The hose of a pool cleaner pulls on this pipe, which turns in the head's neck and carries a wheel. Zero is the face of the chamber below it, positive toward the hose.

- Chamber thread, inside: pitch 4 mm, root 41.2 mm, crest 39.3 mm, from −13.7 to −3.7 mm; face 46 mm across, rising 4° outward to zero at its rim. It is screwed by hand.
- Inside: the chamber's tube, 32 mm across, up to +0.5 mm; on it a clip ring 32 mm across up to +3.5 mm, to be kept shut; a pipe 25 mm across, with pips to 27.6 mm, up to +124 mm.
- Nut begins at +25 mm, with a 42.4 mm bore up to +36 mm. Thrust washer, 37.1 mm bore, from +31.7 mm, its underside falling 4° outward. Bushing, about 36.8 mm bore, narrowing 0.55° a side, to +58.8 mm.
- Clip, 34.7 mm bore, 2 mm thick, at +59.2 mm.
- Sleeve barbs, 35 mm across, end at +88 mm.
- Wheel fingers, 34.1 mm across, end at +107 mm and must pull off by hand.
- Hose cuff: 32 mm tip, 1° a side, at least 30 mm.
- 60 N outward at the tip's edge.
- Sun; 20,000 a year.

Nearly every neighbour locates on this pipe, so one injection moulding in ASA carries all their seats. Two mould halves form the outside, including three turns of thread, and one long core forms the bore. The bore narrows from 33.2 to 28 mm, so the core draws out, and near the chamber it fits closely round the clip ring.

A 46 mm flange seats on the chamber. Above it stand grip ribs, 45.8 mm across, for screwing the pipe home; they end at +23.5 mm, short of the nut. A 41 mm flange takes the haul on the washer. The journal has the bushing's taper, so it bears over its length.

The thinnest wall, at the clip's groove, is 1.9 mm. Stress there is 60/196 + 60 × 16/1,516, about 1 MPa.

The wheel's fingers snap over a 35 mm ridge whose underside lies 25° from the axis, so the wheel pulls off by hand. The spigot's taper is 34.1 mm long.

CAD program (CadQuery, mm):

```python
"""Outer pipe. Z runs toward the hose from its lower end, 18 mm below the brief's zero; the heights in the constants are 250 more than the brief's."""

import math
import cadquery as cq

WALL, LEAD = 2.5, 0.6
CORE_DRAFT = 0.55
FACE_DRAFT = 4  # on the faces of flanges that leave a split mould sideways
THREAD_PITCH, FLANK_ANGLE, BACKLASH, CREST_CROWN = 4, 30, 0.5, 0.06
PIPE_BOLT, PIPE_NUT, PIPE_THREAD_S, PIPE_TURNS = (38.8, 40.8), (41.2, 39.3), 234.5, 3  # shallow like a cap's, so that the chamber strips off its core
CHAMBER_D = 46
CHAMBER_TO = 250
OUTER_FROM, OUTER_TO = 232, 397
OUTER_BORE, OUTER_MOUTH_BORE = 28, 33.2
GRIP_D, GRIP_TO, GRIP_RIB_T, GRIP_RIB_PITCH = 37, 274.4, 1.8, 15.5
THRUST_D, THRUST_S = 41, 281.7
JOURNAL_D, STEM_D, CLIP_GROOVE_D, HUB_NECK_D = 36.5, 36, 34.6, 33.6
RIDGE_D, RIDGE_S, RIDGE_ANGLE = 35, 357.3, 25
SPIGOT_D, SPIGOT_TAPER = 32, 1  # for the 32 mm cuff of a sectional cleaner hose
NUT_TO = 309
END_PLAY = 0.2
CLIP_FROM = NUT_TO + END_PLAY
CLIP_T = 2
SEAT_BARB_S = 338
SEAT_BARB_L = 4
HUB_LIP_D = 34.1


def slope(degrees):
    return math.tan(math.radians(degrees))


def coned(s, start, *diameters):
    """Corners on a flange's face that rises outward from the height s at the diameter start."""
    return [(d, s + (d - start) / 2 * slope(FACE_DRAFT)) for d in diameters]


def half_section(*corners, datum=0):
    """The sketch to revolve about Z, from (diameter, height) corners; the height datum becomes z = 0."""
    return cq.Workplane("XZ").polyline([(d / 2, z - datum) for d, z in corners]).close()


def drafted(d, length):
    """The diameter of a core after this length."""
    return d - 2 * length * slope(CORE_DRAFT)


def thread(form, mate, start, turns):
    """A right-hand thread that rises from the height start on +X. form and mate: the root and crest diameters of this and the other thread."""
    (root, crest), middle = form, (form[1] + mate[1]) / 2
    way = math.copysign(1, crest - root)
    flanks = [(d, (THREAD_PITCH - BACKLASH) / 4 + way * (middle - d) / 2 * slope(FLANK_ANGLE)) for d in (root - way * LEAD, crest - way * 2 * CREST_CROWN)]
    section = half_section(*((d, start - half) for d, half in flanks), (crest, start), *((d, start + half) for d, half in flanks[::-1]))
    count = math.ceil(2 * turns)
    rise = THREAD_PITCH * turns / count
    helix = cq.Wire.makeHelix(THREAD_PITCH, rise, root / 2, cq.Vector(0, 0, start))
    length = section.sweep(helix, isFrenet=True).val()
    return cq.Workplane().newObject(
        [length.moved(cq.Location(cq.Vector(0, 0, k * rise), cq.Vector(0, 0, 1), k * 360 * rise / THREAD_PITCH)) for k in range(count)]
    )


def grip_ribs():
    """Ribs between the outer pipe's flange and the hand nut, by which it is screwed into the chamber."""
    start = CHAMBER_TO + 1
    height = GRIP_TO - OUTER_FROM
    envelope = half_section(
        (GRIP_D - 1, start), (CHAMBER_D - 0.2, start), (CHAMBER_D - 0.2, GRIP_TO - 4), (GRIP_D - 1, GRIP_TO - 0.5), datum=OUTER_FROM
    ).revolve(360, (0, 0, 0), (0, 1, 0))
    return (
        cq.Workplane("XZ", origin=(0, 0, height / 2))
        .rarray(GRIP_RIB_PITCH, 1, 3, 1)
        .rect(GRIP_RIB_T + 0.4, height)
        .extrude(CHAMBER_D / 2, taper=CORE_DRAFT)
        .mirror("XZ", union=True)
        .union(cq.Workplane("XY").box(CHAMBER_D, GRIP_RIB_T, height, centered=(True, True, False)))
        .intersect(envelope)
    )


root, clip_to, barb_to = PIPE_BOLT[0], CLIP_FROM + CLIP_T + END_PLAY / 2, SEAT_BARB_S + END_PLAY
spigot_root = SPIGOT_D + 2 * (OUTER_TO - RIDGE_S - 5) * slope(SPIGOT_TAPER)
rise = (THRUST_D - JOURNAL_D) / 2 * slope(FACE_DRAFT)
mouth = [(OUTER_MOUTH_BORE, OUTER_FROM + 2 * LEAD), (OUTER_MOUTH_BORE + 2 * LEAD, OUTER_FROM), (root - 2 * LEAD, OUTER_FROM), (root, OUTER_FROM + LEAD)]
flanges = [*coned(CHAMBER_TO, CHAMBER_D, root, CHAMBER_D), (CHAMBER_D, CHAMBER_TO + WALL - 2 * rise), (GRIP_D, CHAMBER_TO + WALL),
           *coned(THRUST_S - WALL, GRIP_D, GRIP_D, THRUST_D), (THRUST_D, THRUST_S - rise)]
# the journal tapers with the draft of the bushing's bore; above it are the grooves for the C-ring and for the seat's barbs
journal = [(JOURNAL_D, THRUST_S), (drafted(JOURNAL_D, CLIP_FROM - THRUST_S), CLIP_FROM), (CLIP_GROOVE_D, CLIP_FROM), (CLIP_GROOVE_D, clip_to), (STEM_D, clip_to),
           (STEM_D, SEAT_BARB_S - SEAT_BARB_L - 1), (CLIP_GROOVE_D, SEAT_BARB_S - 1), (CLIP_GROOVE_D, barb_to), (STEM_D, barb_to), (STEM_D, barb_to + 2)]
# the ridge's underside is a shallow ramp, so that the deflector pulls off by hand
ridge = [(HUB_NECK_D, barb_to + 7), *((d, RIDGE_S + (d - HUB_LIP_D) / 2 / slope(RIDGE_ANGLE)) for d in (HUB_NECK_D, RIDGE_D)), (RIDGE_D, RIDGE_S + 1.8)]
spigot = [(spigot_root, RIDGE_S + 5), (SPIGOT_D, OUTER_TO - LEAD), (SPIGOT_D - LEAD, OUTER_TO)]
pipe = (
    half_section(*mouth, *flanges, *journal, *ridge, *spigot, (OUTER_BORE, OUTER_TO), datum=OUTER_FROM)
    .revolve(360, (0, 0, 0), (0, 1, 0))
    .union(thread(PIPE_BOLT, PIPE_NUT, PIPE_THREAD_S - OUTER_FROM, PIPE_TURNS))
    .union(grip_ribs())
)

result = pipe
```
